The magnets of a small drone motor need a ring round them that carries their field from pole to pole and holds them against flying outward. Heights are in mm above the motor's underside.
- Stator: 28 across, from 8.5 to 20.5.
- Fourteen magnets, each 5 wide, 12 long and 1.4 thick, stand at the stator's height with an air gap of 0.25. Expect 1.17 T under each one. They are glued in from below.
- An aluminium cap closes the top. Its spigot is 31.28 across and enters from 15.5 to 22.5; it is glued. Fourteen notches in the spigot, 5.1 wide and open below, reach up to 20.5 and take the magnets' upper ends.
- Motor wires pass out underneath, up to 6.4 high.
- Up to 17,000 rpm, so it must be light and run true.
- Damp air between flights.
- 2,000 a year.

The bore follows from the stack inside it: 28 + 2 × (0.25 + 1.4) = 31.3 mm. The wall is the real choice. Each magnet's flux splits in two and returns through the ring, so with a 1.35 mm wall and 15 mm of length the steel carries 1.17 × 2.5 × 12 / (1.35 × 15) = 1.7 T, near its knee. A 1 mm wall would need 2.3 T and saturate; a thicker one only adds weight at the rim.

Mild steel carries flux well and is cheap. Turning the ring inside and out in one chucking, from tube, keeps the wall even, which helps the balance. The ring is blackened, and a film of oil on the outside slows rust.

It runs from 7.5 to 22.5 mm, clear of the wires below and over the cap's full spigot. The lowest millimetre of the bore flares by 0.3 mm to lead the magnets in, and a 0.3 mm chamfer at the top does the same for the cap.

The part in CadQuery (millimetres):

```python
"""Rotor ring."""

import cadquery as cq

STATOR_D = 28
STATOR_Z = 8.5
AIR_GAP = 0.25
CAN_D, MAGNET_T, RING_Z, RING_H = 34, 1.4, 7.5, 15
RING_BORE = STATOR_D + 2 * (AIR_GAP + MAGNET_T)  # leaves the ring 1.35 of steel, which carries the magnets' flux below its knee
LEAD_IN = 0.3

can = (
    cq.Workplane("XY", origin=(0, 0, RING_Z))
    .circle(CAN_D / 2)
    .circle(RING_BORE / 2)
    .extrude(RING_H)
    .faces(">Z")
    .edges(cq.selectors.RadiusNthSelector(0))
    .chamfer(LEAD_IN)
)

# lead-in for the magnets
lead_in = cq.Solid.makeCone(
    RING_BORE / 2 + LEAD_IN, RING_BORE / 2, STATOR_Z - RING_Z, pnt=cq.Vector(0, 0, RING_Z)
)

result = can.cut(cq.Workplane(obj=lead_in))
```
